- Joins the right end of a busbar rail to a rack upright in a switchgear cabinet, and makes up for variation in the cabinet's width.
- Datum: the upright's inner face, and the middle of two 6.6 mm holes in it, 25 mm apart one above the other.
- The rail is a channel, open to the rear. The back of its web lies 16.6 mm in front of the hole row, and its end stops 5 mm short of the upright.
- Two level slots in the rail for M6, 12.6 mm long, are centred 23 mm from the upright at the heights of the holes. Their bolts are driven from the front.
- Between the rail's folds 47.4 mm of height is flat.
- The cabinet's back lies 25 mm behind the hole row.
- Load: about 20 N of weight. Short-circuit forces between the bars are closed elsewhere.
- 2,400 a year, indoors.

With only 20 N to carry, fit matters more than strength. The bracket is a plain angle of 1.9 mm galvanised sheet, laser cut and folded once, and needs no coating afterwards.

One leg lies on the upright and has two 6.6 mm holes. The other turns inward behind the rail, with its front face exactly where the back of the rail's web comes. The rail can then slide 3 mm either way on its slots before the bolts are tightened, so that much spread in the cabinet's width does not bend it.

The inward leg has two 8.7 mm holes for pressed-in M6 nuts, which let one person tighten the bolts from the front. It reaches 35 mm from the upright, 12 past the nuts' axes.

At 46 mm high, the bracket sits on the 47.4 mm flat between the rail's folds. A taller one would ride up on the bends and hold the rail off its seat.

The model, in FreeCAD:

```python
"""Rail bracket."""

import math
import FreeCAD as App
import Part
from FreeCAD import Vector

SKIN = 1.52
RACK = 1.9
CLEAR = {3: 3.4, 4: 4.5, 5: 5.5, 6: 6.6, 8: 9, 10: 11, 12: 13.5}  # clearance holes
CLINCH_HOLE = {4: 5.4, 6: 8.7, 8: 10.5, 10: 14, 12: 17}
DEPTH = 450
BODY_Y = 28  # front of the shell
BACK_Y = DEPTH - SKIN
RACK_X = 355  # half the clear opening
GRID = 25
RACK_ROW = 25
FRONT_Y = BODY_Y + SKIN
RACK_Y = (FRONT_Y + RACK_ROW, BACK_Y - RACK_ROW)
RAIL_Y = 405
RAIL_END = 438
RAIL_BOLTS = (-GRID / 2, GRID / 2)
BRACKET_X = 332
X, Y, Z = Vector(1, 0, 0), Vector(0, 1, 0), Vector(0, 0, 1)

face = RAIL_Y
bolts = RAIL_BOLTS
low, high = -23, 23

front = face + RACK - RACK_Y[1]
back = RAIL_END - RACK_Y[1]
end = -(RACK_X - BRACKET_X + 12)

# the web and its leg, joined by a square bend
bend = Vector(-2 * RACK, front + 2 * RACK, low)
middle = Vector(math.sqrt(0.5), -math.sqrt(0.5), 0)
outer = Part.Arc(bend - Y * (2 * RACK), bend + middle * (2 * RACK), bend + X * (2 * RACK))
inner = Part.Arc(bend + X * RACK, bend + middle * RACK, bend - Y * RACK)
web = Part.makePolygon([
    bend + X * (2 * RACK),
    Vector(0, back, low),
    Vector(-RACK, back, low),
    bend + X * RACK,
])
leg = Part.makePolygon([
    bend - Y * RACK,
    Vector(end, front + RACK, low),
    Vector(end, front, low),
    bend - Y * (2 * RACK),
])
profile = Part.Wire([outer.toShape()] + web.Edges + [inner.toShape()] + leg.Edges)
bracket = Part.Face(profile).extrude(Z * (high - low))

holes = [Part.makeCylinder(CLEAR[6] / 2, RACK, Vector(-RACK, 0, z), X) for z in bolts]
holes += [Part.makeCylinder(CLINCH_HOLE[6] / 2, RACK, Vector(BRACKET_X - RACK_X, front, z), Y) for z in bolts]

result = bracket.cut(holes)
Part.show(result)
```
